- Hand grip of a bottle-top dispenser. It rises and falls with the piston and carries the dose scale and an adjustable stop.
- Datum: its top end; distances run downwards.
- Top: takes a piston seat with a male M58 x 1 thread, 7.5 mm long.
- Inside: must clear a fixed ring 53 mm across as it rises 97 mm; the ring's underside then lies 117 mm down.
- Below: a fixed housing begins at 140 mm.
- Stop: clamped through the wall by an M3 screw. Its guide is 4.9 mm wide and reaches 7 mm above and below the screw. Inside it has six teeth, 16 mm wide overall, 0.4 mm high, at 1.86 mm pitch with 45° flanks; one tooth lies level with the screw.
- Reading edge: 7.5 mm above the screw. Zero lies 17 mm down, then 0.93 mm per ml, for 10 to 100 ml.
- Pull on the stop 30 N; steam at 121 °C.
- 8,000 yearly.

A long thin tube with a slot, a scale and internal teeth is a moulding, and PP stands the steam. It is 136.5 mm long, which leaves 3.5 mm above the housing.

Draft of 0.6° opens the bore from 53.5 mm at the foot to 56.2 mm below the thread, so the 53 mm ring always clears. The wall is 2.3 mm at the scale and thins to 1.7 mm round the back of the foot.

The slot is 5 mm wide, 0.1 mm over the guide, and runs from 17.5 to 128.5 mm down. At 100 ml the guide ends at 124.5 mm, so the full range fits.

Behind the slot's edges lies a rack 0.4 mm deep, one groove per 2 ml. It leaves 1.9 mm of wall, or 1.6 mm where a scale line crosses it, and it is shallow enough for the slit wall to spring off the core. One side slide forms both the slot and the scale lines, which stay in register. The lines are sunk at every 2 ml, 0.5 mm wide and 0.3 mm deep.

The model, in CadQuery:

```python
"""Sleeve, standing on its foot at z = 0, with its top end at z = 136.5.

The slot faces -y; behind its edges lies the rack for the stop segment.
Names ending in _Z and _TOP are heights above the bench under the bottle; the sleeve's top end lies at 420 there.
"""

from math import pi, radians, tan
import cadquery as cq

DRAFT = 0.6  # degrees
SLOPE = tan(radians(DRAFT))
SLEEVE_Z = 283.5
SLEEVE_TOP = 420
BORE = 37
MM_PER_ML = 1000 / (pi * BORE**2 / 4)
LEAST_ML, SET_ML, FULL_ML, TICK_ML = 10, 80, 100, 2
SLEEVE_D = 61
SLEEVE_FOOT_D = 57
SLEEVE_WALL = 2.3
SHIELD_Z, SHIELD_R, SHIELD_FADE_Z = 286.5, 27.8, 400
SLOT_W, SLOT_Z, SLOT_TOP = 5, 291.5, 402.5
ZERO_Z = 403  # where 0 ml would lie on the scale
TICK_X, TICK_LONG, TICK_HALF, TICK_SHORT, TICK_W, TICK_DEEP = 7.2, 14.5, 6.5, 3, 0.5, 0.3
SEAT_THREAD_D, SEAT_THREAD_H = 58, 7.5
POINTER_R = 7.5
RACK_PITCH = TICK_ML * MM_PER_ML
RACK_DEEP = 0.4
RACK_ARC = 38
TOOTH = [(-0.2, -0.85), (RACK_DEEP, -0.25), (RACK_DEEP, 0.25), (-0.2, 0.85)]
KNOB_Z = ZERO_Z - SET_ML * MM_PER_ML - POINTER_R


def section(*points):
    """A half section to revolve about z, from corners (radius, height)."""
    return cq.Workplane("XZ").polyline(points).close()


def rod(d, start, end, d_end=None):
    """A cylinder or cone along z."""
    top = d if d_end is None else d_end
    half = section((0, start), (d / 2, start), (top / 2, end), (0, end))
    return half.revolve(360, (0, 0, 0), (0, 1, 0))


def shield_r(z):
    """Outer radius of the sleeve's raised front at that height above the bench."""
    return SLEEVE_D / 2 - (SLEEVE_TOP - z) * SLOPE


def slot():
    return (
        cq.Workplane("XZ")
        .center(0, (SLOT_Z + SLOT_TOP) / 2 - SLEEVE_Z)
        .slot2D(SLOT_TOP - SLOT_Z, SLOT_W, 90)
        .extrude(SLEEVE_D)
    )


h, fade, low, high = SLEEVE_TOP - SLEEVE_Z, SHIELD_FADE_Z - SLEEVE_Z, 2 * shield_r(SLEEVE_Z), SLEEVE_D

shield_mid = SHIELD_Z - SLEEVE_Z + SHIELD_R
shield = (
    cq.Workplane("XZ")
    .moveTo(-SHIELD_R, shield_mid)
    .threePointArc((0, shield_mid - SHIELD_R), (SHIELD_R, shield_mid))
    .lineTo(SHIELD_R + h * SLOPE, shield_mid + h)
    .lineTo(-SHIELD_R - h * SLOPE, shield_mid + h)
    .close()
    .extrude(high)
)
relief = (
    section((SLEEVE_FOOT_D / 2, 0), (high, 0), (high, fade), (shield_r(SHIELD_FADE_Z), fade))
    .revolve(360, (0, 0, 0), (0, 1, 0))
    .cut(shield)
)

ticks = cq.Workplane("XZ")
for ml in range(LEAST_ML, FULL_ML + 1, TICK_ML):
    length = TICK_LONG if ml % 20 == 0 or ml == LEAST_ML else TICK_HALF if ml % 10 == 0 else TICK_SHORT
    ticks = ticks.moveTo(-TICK_X - length / 2, ZERO_Z - SLEEVE_Z - ml * MM_PER_ML).rect(length, TICK_W)
ticks = ticks.extrude(high).cut(rod(low - 2 * TICK_DEEP, 0, h, d_end=high - 2 * TICK_DEEP))

rack = cq.Workplane("XZ")
heights = [KNOB_Z + k * RACK_PITCH for k in range(round((SLOT_Z - KNOB_Z) / RACK_PITCH), round((SLOT_TOP - KNOB_Z) / RACK_PITCH))]
for z in heights:
    rack = rack.polyline([(shield_r(z) - SLEEVE_WALL + x, z - SLEEVE_Z + y) for x, y in TOOTH]).close()
rack = rack.revolve(RACK_ARC, (0, 0, 0), (0, 1, 0)).rotate((0, 0, 0), (0, 0, 1), -90 - RACK_ARC / 2)

sleeve = (
    rod(low, 0, h, d_end=high)
    .cut(relief)
    .faces("<Z")
    .edges()
    .fillet(0.6)
    .cut(rod(low - 2 * SLEEVE_WALL, 0, h, d_end=high - 2 * SLEEVE_WALL))
    .cut(rod(SEAT_THREAD_D, h - SEAT_THREAD_H - 0.5, h))
    .cut(rack)
    .cut(slot())
    .cut(ticks)
)

result = sleeve
```
